Shape the glossy black face of a webcam, seen from in front round the lens.

It lies on a flat flange, 45 mm across; take the flange's front as datum, with depths forward and x, y from the lens axis. The lens surround, 25.0 mm across, comes through the middle. Outside is a metal ring of 45.4 mm bore, whose rim stands 2.9 mm ahead of the datum; the face should stay behind that rim so that it is not scratched when the camera lies face down.

Two sound holes, 1.2 mm across, open in the flange at x = ±5.5, y = -16.5. They need a way to the front that looks like one feature. A light pipe 2.0 mm across comes through at y = 17 and ends 1.8 mm ahead of the datum, where it should be flush.

Fingers will touch and wipe it. No screws may show. Number needed: 100,000 a year.

Black polycarbonate, moulded in a polished tool, gives the gloss without paint and stands wiping. The plate is bonded by its flat back, so nothing shows in front.

It is a ring, 44.6 mm outside and 25.3 mm inside, which leaves 0.4 mm to the metal and 0.15 mm to the surround. The front is slightly domed: 2.1 mm thick at the middle and 1.3 mm at the edge. Its highest point thus stays 0.8 mm behind the metal rim, and the light pipe ends flush, since the plate is about 1.85 mm thick there.

The two sound ways share a slot 13.5 x 1.4 mm, cut about 0.8 mm deep. Near its ends two 1.0 mm holes go on through the 1.1 mm floor, within the flange's 1.2 mm holes, so a small shift does not narrow them. The light pipe's hole is 2.2 mm.

The model, in OpenSCAD:

```openscad
// Face plate. z = 0 is the flange's front, and z points to the back, so depths forward are negative.

$fn = 96;
eps = 0.01;

PLAY = 0.2;
FACE_D = 44.6;
FACE_HOLE = 25.3;
FACE_T = 2.1;
FACE_EDGE_T = 1.3;
LIGHT_Y = 17;
LIGHT_D = 2;
SLOT_Y = -16.5;
SLOT_L = 13.5;
SLOT_W = 1.4;
PORT_PITCH = 11;
PORT_D = 1;
PORTS = [for (side = [1, -1]) [side * PORT_PITCH / 2, SLOT_Y]];

function polar(radius, angle) = radius * [cos(angle), sin(angle)];

inner = FACE_HOLE / 2;
outer = FACE_D / 2;

// the front is an arc that leaves the inner edge at 2 degrees
rise = FACE_T - FACE_EDGE_T;
chord = norm([outer - inner, rise]);
chord_angle = atan2(rise, outer - inner);
arc_turn = 2 * (chord_angle - 2);
arc_r = chord / 2 / sin(arc_turn / 2);
arc_centre = [inner, -FACE_T] + polar(arc_r, 92);
arc_steps = 16;

module face() {
    rotate_extrude($fn = 192)
        polygon(concat(
            [[inner, 0], [outer, 0]],
            [for (i = [arc_steps : -1 : 0])
                arc_centre + polar(arc_r, -88 + arc_turn * i / arc_steps)]
        ));
}

module slot() {  // microphone slot
    translate([0, SLOT_Y, 0.2 - FACE_EDGE_T - FACE_T])
        linear_extrude(FACE_T)
            hull()
                for (side = [1, -1])
                    translate([side * (SLOT_L - SLOT_W) / 2, 0])
                        circle(d = SLOT_W);
}

module hole(d) {
    translate([0, 0, -FACE_T - eps])
        cylinder(d = d, h = FACE_T + 2 * eps);
}

difference() {
    face();
    slot();
    for (p = PORTS)
        translate(p) hole(PORT_D);
    translate([0, LIGHT_Y]) hole(LIGHT_D + PLAY);
}
```
